Two M12 proximity sensors tell the control whether a tool pot is up or down. Please design what holds them. It mounts on the front of an upright steel plate with two M6 threads, one 50 mm above the other. Take the upper thread as datum.

The sensors lie level and parallel to the plate, looking left. One axis is 10 mm above the datum and 29.9 mm in front of the plate; the other is 60 mm below the datum and 58.9 mm in front. The steel vane they detect slides vertically, with its face 29 mm left of the threads, and the sensors need a gap of 0.9 mm. Each sensor is clamped by two nuts 4 mm thick. The plate ends 11 mm right of the threads. A 20 N tug on a cable must not upset the gap. Coolant mist gets here. One per machine, 400 a year.

An angle of 3 mm mild steel does this with one bend: a foot on the plate and a leg standing out from it that carries both sensors. It is laser-cut with all its holes, bent, and zinc-plated against the mist.

The leg's near face stands 9 mm from the vane. The inner nut takes 4 mm of that, and 5 mm stay free for the vane to pass. The foot is 30 mm wide and ends 1 mm inside the plate's edge. The M6 holes lie 17 mm from the leg, clear of the bend.

The bracket is 89 mm tall, which leaves 3.25 mm of steel beyond each 12.5 mm sensor hole. A 20 N tug at the outer sensor bends leg and foot by less than 0.1 mm, small against the 0.9 mm gap. The gap itself is set with the nuts, so the bend needs no special accuracy.

The model, in CadQuery:

```python
"""Tilt sensor bracket.

x points right, y back toward the plate, and z up.
The datum, the upper M6 thread at the plate's front face, lies at (71, 70.9, -71).
"""

import cadquery as cq

DISC_FRONT = 89
WEAR_T = 6
END_PLAY = 0.1
PLATE_T = 12
PLATE_BACK = DISC_FRONT - END_PLAY - WEAR_T
PLATE_FRONT = PLATE_BACK - PLATE_T
UP_SENSOR_YZ, DOWN_SENSOR_YZ = (41, -61), (12, -131)
SENSOR_SHEET, TILT_BRACKET_X = 3, 51
RIGHT = (1, 0, 0)
DOWN = (0, 0, -1)

TILT_SENSORS = [UP_SENSOR_YZ, DOWN_SENSOR_YZ]
TILT_BRACKET = cq.Plane((TILT_BRACKET_X, PLATE_FRONT, (UP_SENSOR_YZ[1] + DOWN_SENSOR_YZ[1]) / 2), RIGHT, DOWN)
TILT_BRACKET_SCREWS = [(71, z) for z in (-71, -121)]


def angle_sheet(plane, legs, thickness, width):
    """Sheet bent square at the plane's origin, with legs along its x and y, and an inside radius of one thickness."""
    return (
        cq.Workplane(plane)
        .moveTo(2 * thickness, 0)
        .lineTo(legs[0], 0)
        .lineTo(legs[0], thickness)
        .lineTo(2 * thickness, thickness)
        .tangentArcPoint((thickness, 2 * thickness), relative=False)
        .lineTo(thickness, legs[1])
        .lineTo(0, legs[1])
        .lineTo(0, 2 * thickness)
        .tangentArcPoint((2 * thickness, 0), relative=False)
        .close()
        .extrude(width / 2, both=True)
    )


sensor_holes = (
    cq.Workplane("YZ", origin=(TILT_BRACKET_X, 0, 0))
    .pushPoints(TILT_SENSORS)
    .circle(12.5 / 2)
    .extrude(SENSOR_SHEET)
)
screw_holes = (
    cq.Workplane("XZ", origin=(0, PLATE_FRONT, 0))
    .pushPoints(TILT_BRACKET_SCREWS)
    .circle(6.6 / 2)
    .extrude(SENSOR_SHEET)
)

bracket = (
    angle_sheet(TILT_BRACKET, (30, PLATE_FRONT), SENSOR_SHEET, 89)
    .cut(sensor_holes)
    .cut(screw_holes)
)

result = bracket
```
